A travelling bridge needs a support for the lower run of an energy chain, 110 mm wide and 64 high, that feeds its trolley. Measured from the bridge's middle, the run lies between x = −300 and 2,445 mm. Four arms carry the support at x = −260, 500, 1,150 and 2,520, each with two M6 threads 144 mm apart across the chain. The chain's fixed end takes two M6 screws at x = −190, also 144 apart, and a cable clip takes one at x = −350, 29 mm off the centreline. Beyond the clip, toward −x, the cables drop to plugs below the support. The bridge's end plate stands at x = 2,777. Chain and cables weigh up to 10 kg/m if both runs lie down, and cement dust settles everywhere. Eight are needed a year.

The longest gap between arms is 1,370 mm, so the shape has to be stiff. A flat 3 mm strip would sag by tens of millimetres. Folding its edges up to 62 mm makes a channel that sags about 0.1 mm, and the walls also keep the chain on the tray.

I make it from galvanised sheet, laser-cut and folded, so the cut blank brings every hole and needs no paint. The channel is 190 mm wide outside and 184 inside, which takes the chain's fixed-end feet. The arm screws sit 72 mm from the centreline and the chain's side is at 55, so their heads stay clear of it.

The tray runs from x = −400 to 2,700. That covers the clip at one end and the whole lower run at the other, 77 mm short of the end plate. The end at x = −400 is a cut edge, though, and the cables bend down over it only 50 mm from the clip's middle, so they could chafe there if it stayed bare. I fit a push-on edge guard for 3 mm sheet, about 100 mm long and centred on the tray, before the cables go in. It's bought and grips the sheet by itself, so the tray needs no hole for it. The model still lacks this guard, so it has to be added to the parts list, one for each tray. Arm holes are 7.5 mm for M6, to take up welding scatter in the arms.

CAD program (CadQuery, mm):

```python
"""Chain tray."""

import cadquery as cq


def row(count, pitch, middle=0):
    return [middle + (k - (count - 1) / 2) * pitch for k in range(count)]


def grid(xs, ys):
    return [(x, y) for x in xs for y in ys]


CLEAR = {4: 4.5, 5: 5.5, 6: 6.6, 8: 9, 10: 11, 12: 13.5, 16: 17.5, 20: 22, 24: 26}
SHEET = 3
TRAY_SCREWS = row(2, 144)
TRAY = (190, 62)
CHAIN_TRAY = (-400, 2700)  # a bought edge guard covers the end at -400, where the cables bend down
TRAY_ARMS = (-2520, -1215, -770, -260, 500, 1150, 2520)
Y_CHAIN_X = -300
Y_CHAIN = dict(ear=110, ears=144)
Y_BUNDLE = 36
CHAIN_CLIP_X = -350


def drill(body, points, d, depth):
    """Plain holes through the floor, up from its underside."""
    return body.cut(cq.Workplane("XY").pushPoints(points).circle(d / 2).extrude(depth))


def channel(width, height, start, end):
    """Sheet folded along x. Inside radius: one thickness."""
    outside = (
        cq.Workplane("XY", origin=(start, 0, 0))
        .box(end - start, width, height, centered=(False, True, False))
        .edges("|X and <Z")
        .fillet(2 * SHEET)
    )
    inside = (
        cq.Workplane("XY", origin=(start, 0, SHEET))
        .box(end - start, width - 2 * SHEET, height - SHEET, centered=(False, True, False))
        .edges("|X and <Z")
        .fillet(SHEET)
    )
    return outside.cut(inside)


def clip_hole(bore):
    """A cable clip's screw, from the middle of the cables."""
    return bore / 2 + 11


def tray(start, end):
    body = channel(*TRAY, start, end)
    return drill(body, grid([x for x in TRAY_ARMS if start < x < end], TRAY_SCREWS), 7.5, SHEET)


result = drill(
    tray(*CHAIN_TRAY),
    grid([Y_CHAIN_X + Y_CHAIN["ear"]], row(2, Y_CHAIN["ears"])) + [(CHAIN_CLIP_X, clip_hole(Y_BUNDLE))],
    CLEAR[6],
    SHEET,
)
```
